Frame and battery box of a tracked robot, 20,000 a year. Origin on the floor, midway between axles and tracks; y rearward, z up; mm.

- Two gearmotors, 12 wide, 10 high, 26 long: axis y -24, z 19.5, faces x ±38. Bush 4; two M1.6 screws 9 apart, clamped through a steel plate; stall 0.16 N m.
- Idler bolts M3: y 24, z 19.5, washers at x ±36.4, nuts 5.5 across flats.
- Sprockets, hollow to radius 11.3, begin at x ±34.3.
- Four AA cells, 14.5 x 50.5, from below: 15 apart, axes z 13.9.
- Contacts 0.4 thick: front, two 26.4 wide; rear, one 27.4, and two 11.4 entering from above, with teeth 0.3 and 0.45 high on each edge, lifted with 7 N.
- Cover below z 6.5: rear hooks 4.6 wide at x 0, ±27; front latch 9.8 wide at y -18.7.
- Controller on top: 24 or more #2-56 screws with captive nuts.

Falls of 750 mm.

One part has to be frame, motor mount and cell holder, so I mould it in ABS. To avoid slides, every side opening runs out up or down.

The cells' room opens downward under a 2.8 mm deck. Twenty-two deck holes take nuts from below, and two front tabs take them from the channel. Six holes take them on top, but cells crowd those screws, so I count 24. The grid of twenty alone would give 22, two short, so two more 2.4 mm holes stand in front of it at x ±15, y -12.5, between the cells. Their 4.9 mm nut pockets are turned by 30°, which leaves 1.2 mm of wall to the grid's; at y -12 and not turned, they would leave 0.3 mm.

The motors lie in a channel open above, between 1.5 mm end walls that fit inside the sprockets. Each wall has a 4.3 mm slot from above for the bush and two 1.9 mm slots from below for the screws. The closed upper ends of these take the shock of a landing. V-bottomed slots stop the idlers' nuts turning.

The rear terminals drop down funnels that narrow to 11.3 mm, so that the plates' toothed edges bite. Three ledges in the rear wall take the cover's hooks, and the edge of the channel's floor takes its latch.

CAD program (CadQuery, mm):

```python
"""Body."""

from math import cos, radians, sin, tan
import cadquery as cq

DRAFT, SHUT_OFF = 0.5, 3  # degrees: on walls, and where the halves of a mould meet in an opening
PLAY, BLEND = 0.1, 1.2
AXLE_Y = 24
AXLE_Z = 19.5
NUT_AF = 5.5
MOTOR_W = 12
MOTOR_H = 10
GEARBOX_L = 9
MOUNT_PITCH = 9
DECK_Z, BAY_X, BAY_FRONT, BAY_REAR, LANE = 24.5, 32.5, -18, 43.6, 15
CEILING = 21.7
RIM_Z = 6.5
ROOM_X = 30.4
ROOM_FRONT = -16.3
ROOM_REAR = 40.2
LANES = [LANE * (i - 1.5) for i in range(4)]
SLOT_W, SLOT_Y, SLOT_L, NUB_W, NUB_L = 5.4, 8.3, 37.5, 2.2, 1.1
MARK_X, MARK_Y, MARK_L, MARK_W, MARK_DEPTH, RING_AT, RING_D = 28.2, 36, 2.7, 0.9, 0.3, (0, 30), 4
HOLE_D, POCKET_AF, TOP_POCKET_AF, POCKET_DEPTH = 2.4, 4.9, 5.2, 1.6
GRID = [(x, y) for x in (-27.5, -LANE, 0, LANE, 27.5) for y in range(-6, 31, 12)]
FRONT_PAIR = [(-LANE, -12.5), (LANE, -12.5)]  # with the grid and the front tabs, these make 24 places
TOP_POCKETS = [(x, -13.8) for x in LANES] + [(x, 39) for x in LANES[1:3]]
TAB_X, TAB_Y, TAB_R, TAB_H, TAB_ROOF = 25, -32.6, 4.3, 4.2, 2
MOTOR_X, CHANNEL_W, WALL, FLOOR_Z = 38, 12.4, 1.4, AXLE_Z - MOTOR_H / 2
END_WALL, BUSH_SLOT_W, SCREW_SLOT_W, SEAT_H = 1.6, 4.3, 1.9, 3  # for the N20's bush and its two screws
CHANNEL_X = MOTOR_X + END_WALL
NOSE_Y = -AXLE_Y - CHANNEL_W / 2 - WALL
CRADLE_X, CRADLE_T, CRADLE_R, CRADLE_Z, POST_Y, POST_D, POST_HOLE, POST_Z = 5.7, 1.2, 6, 21, -25.6, 4.9, 2, 20
BOSS_X, BOSS_W, BOSS_Z, BOLT_SLOT_W = 36.4, 9.6, 14.9, 3.2
NUT_X, NUT_SLOT_L, NUT_SLOT_W, TIP_X, TIP_SLOT_W = 34.5, 3.1, 6.3, 29.9, 4.1
RECESSES, RECESS_W, RECESS_Y, NOTCH_W, NOTCH_Y, CATCH_Y = (-27, 0, 27), 6.1, 41.5, 9.8, -15.6, -21.7
LEDGE_Y = 41.9
LEDGE_Z = 7.8
WINDOW_Z = 9.5
HOOK_W = 4.6
STRIP = 0.4
TERMINAL_W = 11.4
OPENING_W, OPENING_L, OPENING_Y, SPRING_WAY_W, SPRING_WAY_Y, BUTTON_WAY_Y, BUTTON_WAY_R = 12.7, 2.3, 40.3, 7.2, 32.2, 35.6, 3.8
FRONT_LINK_W = 26.4
REAR_LINK_W = 27.4
FRONT_SLIT = (2, 2.5)
REAR_SLIT = (1.4, 5.5)
GUIDE = 1
GUIDE_T = 1.5
LIP = 1.8
MOUTH = 0.7
STOP_X, STOP_W, STOP_L, STOP_T = 20.5, 4, 1.6, 1.2  # under the terminals
CONTACT_TIGHT = 0.1  # a link's slit on its key, and a terminal's edges in its seat
POCKET_SEAT = ((CEILING, 12.4, 1.6), (19.5, TERMINAL_W + 0.15, 1.5), (12.5, TERMINAL_W, 1.07),
               (WINDOW_Z, TERMINAL_W - CONTACT_TIGHT, 1.02))  # height, width and gap


def level(z):
    return cq.Workplane("XY", origin=(0, 0, z))


def span(z, x0, x1, y0, y1):
    """A rectangle between two pairs of edges, at height z."""
    return cq.Workplane("XY", origin=((x0 + x1) / 2, (y0 + y1) / 2, z)).rect(abs(x1 - x0), abs(y1 - y0))


def terminal_pocket(x):
    """The funnel that a terminal is pushed down, and the narrow seat that its teeth bite in."""
    sections = []
    for z, width, gap in ((DECK_Z, OPENING_W, OPENING_L), *POCKET_SEAT):
        back = OPENING_Y - (DECK_Z - z) * tan(radians(DRAFT))
        sections.append(span(z, x - width / 2, x + width / 2, back - gap, back).val())
    return cq.Workplane(obj=cq.Solid.makeLoft(sections, True))


def nut_slot():
    """The V-bottomed slot that stops an idler's nut turning, with room for the bolt's tip."""
    flat = NUT_AF / 2 + PLAY
    corner = flat * tan(radians(30))
    slot = (
        cq.Workplane("YZ", origin=(NUT_X, AXLE_Y, AXLE_Z))
        .polyline([(NUT_SLOT_W / 2, DECK_Z - AXLE_Z), (-NUT_SLOT_W / 2, DECK_Z - AXLE_Z),
                   (-flat, -corner), (0, -2 * corner), (flat, -corner)])
        .close()
        .extrude(-NUT_SLOT_L)
    )
    tip = span(DECK_Z, TIP_X, NUT_X - 1, AXLE_Y - TIP_SLOT_W / 2, AXLE_Y + TIP_SLOT_W / 2)
    return slot.union(tip.extrude(AXLE_Z - TIP_SLOT_W / 2 - DECK_Z, taper=SHUT_OFF))


def notch(x, y, width, z, length):
    """A slot across a wall, from x outward; it is round at axle height and flares to its mouth at height z."""
    r, flare = width / 2, abs(AXLE_Z - z) * tan(radians(SHUT_OFF))
    end = AXLE_Z + r if z < AXLE_Z else AXLE_Z - r
    return (
        cq.Workplane("YZ", origin=(x, 0, 0))
        .moveTo(y + r + flare, z)
        .lineTo(y + r, AXLE_Z)
        .threePointArc((y, end), (y - r, AXLE_Z))
        .lineTo(y - r - flare, z)
        .close()
        .extrude(length)
    )


def arch(x, y, width, z):
    """A screw's slot, open below, in the wall whose inner face is at x; its inner end leans, as a shut-off."""
    lean = radians(SHUT_OFF)
    end = cq.Plane(origin=(x - PLAY, y, AXLE_Z + width / 2), xDir=(0, 1, 0), normal=(cos(lean), 0, -sin(lean)))
    return notch(x - 1, y, width, z, 4).intersect(cq.Workplane(end).rect(30, 30).extrude(10))


def arches():
    # The idler bolts and the motors' screws bear up against these
    right = [arch(NUT_X, AXLE_Y, BOLT_SLOT_W, BOSS_Z),
             *[arch(MOTOR_X, side * MOUNT_PITCH / 2 - AXLE_Y, SCREW_SLOT_W, FLOOR_Z - WALL) for side in (-1, 1)]]
    return right + [slot.mirror("YZ") for slot in right]


def bush_slots():
    # A motor's shaft and bush drop down each of these
    right = notch(MOTOR_X - 1, -AXLE_Y, BUSH_SLOT_W, DECK_Z, END_WALL + 2)
    return [right, right.mirror("YZ")]


# Bay, channel, idler bosses and front tabs, all drafted from the deck
bay = cq.Sketch().rect(2 * BAY_X, BAY_REAR - BAY_FRONT).vertices(">Y").fillet(1)
body = (
    cq.Workplane("XY", origin=(0, (BAY_FRONT + BAY_REAR) / 2, DECK_Z))
    .placeSketch(bay)
    .extrude(RIM_Z - DECK_Z, taper=DRAFT)
)
body = body.union(
    span(DECK_Z, -CHANNEL_X, CHANNEL_X, NOSE_Y, NOSE_Y + CHANNEL_W + 2 * WALL)
    .extrude(FLOOR_Z - WALL - DECK_Z, taper=DRAFT)
)
bosses = (
    cq.Sketch()
    .push([(0, AXLE_Y)])
    .rect(2 * BAY_X, 2 * BOSS_W)
    .rect(2 * BOSS_X, BOSS_W)
    .clean()
    .reset()
    .vertices("not (<Y or >Y)")
    .fillet(BLEND)
)
body = body.union(level(DECK_Z).placeSketch(bosses).extrude(BOSS_Z - DECK_Z, taper=DRAFT))
tabs = (
    cq.Sketch()
    .push([(0, (NOSE_Y - AXLE_Y) / 2)])
    .rect(2 * BAY_X, -AXLE_Y - NOSE_Y)
    .push([(-TAB_X, TAB_Y), (TAB_X, TAB_Y)])
    .circle(TAB_R)
    .clean()
    .reset()
    .vertices(cq.selectors.BoxSelector((1 - BAY_X, NOSE_Y - 0.01, -1), (BAY_X - 1, NOSE_Y + 0.01, 1)))
    .fillet(BLEND)
)
body = body.union(level(DECK_Z).placeSketch(tabs).extrude(-TAB_H, taper=DRAFT))

# The cells' room opens downward, the channel upward; the latch rises between them
flare = (CEILING - RIM_Z) * tan(radians(DRAFT))
room = (
    cq.Sketch()
    .rect(2 * (ROOM_X + flare), ROOM_REAR - ROOM_FRONT + 2 * flare)
    .vertices()
    .fillet(0.5 + flare)
)
body = body.cut(
    cq.Workplane("XY", origin=(0, (ROOM_FRONT + ROOM_REAR) / 2, RIM_Z))
    .placeSketch(room)
    .extrude(CEILING - RIM_Z, taper=DRAFT)
)
body = body.cut(
    cq.Workplane("XY", origin=(0, -AXLE_Y, DECK_Z))
    .rect(2 * (MOTOR_X + MOTOR_H * tan(radians(DRAFT))), CHANNEL_W)
    .extrude(FLOOR_Z - DECK_Z, taper=DRAFT)
)
flare = (DECK_Z - RIM_Z) * tan(radians(DRAFT))
body = body.cut(
    span(RIM_Z, -NOTCH_W / 2 - flare, NOTCH_W / 2 + flare, CATCH_Y - flare, NOTCH_Y + flare)
    .extrude(DECK_Z - RIM_Z, taper=DRAFT)
)

# Each gearbox is held by two screws through the channel's end wall, a cradle behind it
for slot in bush_slots():
    body = body.cut(slot)
seat_x = MOTOR_X - GEARBOX_L - 3 * PLAY - CRADLE_T / 2
seats = (
    level(FLOOR_Z)
    .pushPoints([(-seat_x, -AXLE_Y), (seat_x, -AXLE_Y)])
    .rect(CRADLE_T, CHANNEL_W + 2 * PLAY)
    .extrude(SEAT_H, taper=DRAFT)
    .cut(cq.Workplane("YZ", origin=(0, -AXLE_Y, AXLE_Z)).circle(MOTOR_W / 2 + PLAY).extrude(MOTOR_X, both=True))
)
body = body.union(seats)

# Middle cradles, and the pierced post with its stay
cradles = (
    level(FLOOR_Z)
    .pushPoints([(-CRADLE_X, -AXLE_Y), (CRADLE_X, -AXLE_Y)])
    .rect(CRADLE_T, CHANNEL_W + 2 * PLAY)
    .extrude(POST_Z - FLOOR_Z, taper=DRAFT)
    .cut(cq.Workplane("YZ", origin=(0, -AXLE_Y, CRADLE_Z)).circle(CRADLE_R).extrude(BAY_X / 2, both=True))
)
body = body.union(cradles)
stay_y = NOSE_Y + WALL / 2
post = (
    cq.Sketch()
    .push([(0, POST_Y)])
    .circle(POST_D / 2)
    .push([(0, (stay_y + POST_Y) / 2)])
    .rect(CRADLE_T, POST_Y - stay_y)
    .clean()
    .reset()
)
body = body.union(level(FLOOR_Z).placeSketch(post).extrude(POST_Z - FLOOR_Z, taper=DRAFT))
body = body.cut(cq.Workplane("XY", origin=(0, POST_Y, POST_Z)).circle(POST_HOLE / 2).extrude(RIM_Z - POST_Z))

# Front tabs: a nut slides in from the channel, under a slotted roof
body = body.cut(
    level(DECK_Z - TAB_H)
    .pushPoints([(-TAB_X, TAB_Y), (TAB_X, TAB_Y)])
    .polygon(6, POCKET_AF, circumscribed=True)
    .extrude(TAB_H - TAB_ROOF)
)
flare = TAB_H * tan(radians(DRAFT))
for x in (-TAB_X, TAB_X):
    half = POCKET_AF / 2
    body = body.cut(
        span(DECK_Z, x - half - flare, x + half + flare, NOSE_Y - PLAY - flare, NOSE_Y + 2 * WALL + flare)
        .extrude(-TAB_H, taper=DRAFT)
    )
    body = body.cut(
        cq.Workplane("XY", origin=(x, TAB_Y + 1, DECK_Z))
        .slot2D(2 + HOLE_D + 2 * flare, HOLE_D + 2 * flare, 90)
        .extrude(-TAB_H, taper=DRAFT)
    )
    body = body.cut(
        level(DECK_Z)
        .polyline([(x - half, NOSE_Y), (x, TAB_Y - 0.8), (x + half, NOSE_Y)])
        .close()
        .extrude(-TAB_ROOF / 2)
    )

# Slots for the idlers' nuts, and for the bolts and screws
for slot in (nut_slot(), nut_slot().mirror("YZ"), *arches()):
    body = body.cut(slot)

# Guides, keys and stops for the contacts
front, rear = ROOM_FRONT + GUIDE, ROOM_REAR - GUIDE
outer, inner = LANE + FRONT_LINK_W / 2, LANES[3] - TERMINAL_W / 2
middle = LANE - FRONT_LINK_W / 2 + LIP
body = body.union(span(CEILING, -middle, middle, front, front + GUIDE_T).extrude(WINDOW_Z - CEILING, taper=DRAFT))
for edges in (
    (outer - LIP, ROOM_X + 1, front, front + GUIDE_T),
    (REAR_LINK_W / 2 - LIP, inner + LIP, rear - GUIDE_T, rear),
    (REAR_LINK_W / 2 + 2 * PLAY, inner + LIP, rear - GUIDE_T, ROOM_REAR + 0.5),
    (inner + TERMINAL_W - LIP, ROOM_X + 1, rear - GUIDE_T, ROOM_REAR + 0.5),
    (REAR_LINK_W / 2 + 2 * PLAY, ROOM_X + 1, ROOM_REAR - STRIP, ROOM_REAR + 0.5),
):
    guide = span(CEILING, *edges).extrude(WINDOW_Z - CEILING, taper=DRAFT)
    body = body.union(guide).union(guide.mirror("YZ"))
for y, way, half in ((front, 1, outer), (rear, -1, REAR_LINK_W / 2)):  # lead-ins for the links
    body = body.cut(
        cq.Workplane("YZ")
        .polyline([(y, WINDOW_Z), (y + way * MOUTH, WINDOW_Z), (y, WINDOW_Z + 3 * MOUTH)])
        .close()
        .extrude(half + 2 * PLAY, both=True)
    )
for x, y, (width, depth) in ((-LANE, ROOM_FRONT, FRONT_SLIT), (LANE, ROOM_FRONT, FRONT_SLIT), (0, ROOM_REAR, REAR_SLIT)):
    body = body.union(
        cq.Workplane("XY", origin=(x, y, CEILING))
        .rect(width + CONTACT_TIGHT, 2)
        .extrude(4 * PLAY - depth, taper=DRAFT)
    )
body = body.union(
    level(WINDOW_Z)
    .pushPoints([(-STOP_X, ROOM_REAR), (STOP_X, ROOM_REAR)])
    .rect(STOP_W, STOP_L)
    .extrude(-STOP_T)
)

# Terminal openings, shaped to pass the spring and the button
body = body.cut(terminal_pocket(LANES[0])).cut(terminal_pocket(LANES[3]))
ways = (
    level(DECK_Z)
    .moveTo(LANES[0], SPRING_WAY_Y + SPRING_WAY_W)
    .slot2D(2 * SPRING_WAY_W, SPRING_WAY_W, 90)
    .moveTo(LANES[3], BUTTON_WAY_Y + BUTTON_WAY_R)
    .circle(BUTTON_WAY_R)
    .extrude(CEILING - DECK_Z)
    .cut(span(DECK_Z, -BAY_X, BAY_X, OPENING_Y - 1, 2 * BAY_REAR).extrude(CEILING - DECK_Z))
)
body = body.cut(ways)

# Rear recesses, ending in the ledges and windows for the cover's hooks
for x in RECESSES:
    body = body.cut(
        span(DECK_Z, x - RECESS_W / 2, x + RECESS_W / 2, RECESS_Y, BAY_REAR + 1)
        .extrude(LEDGE_Z - DECK_Z, taper=DRAFT)
    )
# Three windows at the foot of the rear wall
for x in RECESSES:
    body = body.cut(
        span(RIM_Z, x - HOOK_W / 2 - 4 * PLAY, x + HOOK_W / 2 + 4 * PLAY, ROOM_REAR - 1, LEDGE_Y)
        .extrude(WINDOW_Z - RIM_Z, taper=SHUT_OFF)
    )

# Deck: cell-shaped slots, mounting holes, nut pockets and polarity signs
nub = level(CEILING).rect(NUB_W, SLOT_L).extrude(DECK_Z - CEILING).edges("|Z").fillet(0.6)
cell = (
    span(CEILING, -SLOT_W / 2, SLOT_W / 2, -SLOT_L / 2, SLOT_L / 2 - NUB_L)
    .extrude(DECK_Z - CEILING)
    .edges("|Z and >Y")
    .fillet(1.5)
    .edges("|Z and <Y")
    .fillet(1)
    .union(nub)
)
for i, x in enumerate(LANES):
    body = body.cut(cell.rotate((0, 0, 0), (0, 0, 1), 180 * (i + 1)).translate((x, SLOT_Y, 0)))
body = body.cut(level(DECK_Z).pushPoints(GRID + FRONT_PAIR + TOP_POCKETS).circle(HOLE_D / 2).extrude(CEILING - DECK_Z))
body = body.cut(
    level(CEILING)
    .pushPoints(GRID)
    .polygon(6, POCKET_AF, circumscribed=True)
    .extrude(POCKET_DEPTH)
)
# The front pair's pockets turn a flat to the grid's, for a thicker wall between them
body = body.cut(
    level(CEILING)
    .pushPoints(FRONT_PAIR)
    .polygon(6, POCKET_AF / cos(radians(30)))
    .extrude(POCKET_DEPTH)
)
body = body.cut(
    level(DECK_Z)
    .pushPoints(TOP_POCKETS)
    .polygon(6, TOP_POCKET_AF / cos(radians(30)))
    .extrude(-POCKET_DEPTH, taper=SHUT_OFF)
)
body = body.cut(
    level(DECK_Z)
    .pushPoints([(-MARK_X, MARK_Y), (MARK_X, MARK_Y)])
    .rect(MARK_L, MARK_W)
    .extrude(-MARK_DEPTH, taper=40)
)
body = body.cut(level(DECK_Z).pushPoints([(MARK_X, MARK_Y)]).rect(MARK_W, MARK_L).extrude(-MARK_DEPTH, taper=40))
body = body.cut(level(DECK_Z).pushPoints([RING_AT]).circle(RING_D / 2).extrude(-MARK_DEPTH, taper=40))

result = body
```
